Each motor controller on a spraying drone sits under a finned metal cover beside its rotor, in rain, spray and vibration, and this piece seals the cover's foot. The foot is a rectangle 136 × 65 mm outside with a 2 mm wall; at one end a connector block, level with the foot underneath, fills a 53 mm gap in that wall and must be sealed too. The foot faces an unmachined cast flange, 2.5 mm wide at its narrowest, whose edge lies up to about 0.5 mm inside the cover's at the ends, and four screw posts inside hold the two exactly 2 mm apart. A 130 × 59 mm circuit board lies centred just above the joint and must stay clear, covers are opened for repair, and 400,000 seals a year are called for.

Posts fix the gap at 2 mm, so the seal only has to be soft and thicker than that. I choose 3 mm closed-cell EPDM foam: squeezed by a third, it follows a cast face that has not been machined, and it springs back when the cover is lifted.

A rubber cord would need a groove, and a 2 mm wall has no room for one. A flat frame needs none. It is 136 × 65 mm outside, level with the cover, and 2.7 mm wide. That covers the whole wall with 0.7 mm to spare inward, and the opening of 130.6 × 59.6 mm still clears the board by 0.3 mm all round. Where the flange's edge lies 0.5 mm inside the cover's, 1.5 mm of the 2 mm wall still presses the foam against it, so the squeezed ring stays unbroken. At the connector block the frame runs straight on across the gap in the wall; the block is level with the foot, so it squeezes the foam to the same 2 mm.

So narrow a frame is limp, so it has adhesive on one face and is stuck to the flange before the cover goes on. At this volume a steel-rule die cuts it from sheet in one stroke.

CAD program (OpenSCAD, mm):

```openscad
// Controller gasket.

$fn = 96;

eps = 0.01;

ESC_L = 136;
ESC_W = 65;
ESC_GASKET_T = 3;

module rect(w, h, r) {
    offset(r = r)
        square([w - 2 * r, h - 2 * r], center = true);
}

module gasket(thickness) {
    difference() {
        linear_extrude(thickness)
            rect(ESC_L, ESC_W, 3);
        translate([0, 0, -eps])
            linear_extrude(thickness + 2 * eps)
                rect(ESC_L - 5.4, ESC_W - 5.4, 2);
    }
}

gasket(ESC_GASKET_T);
```
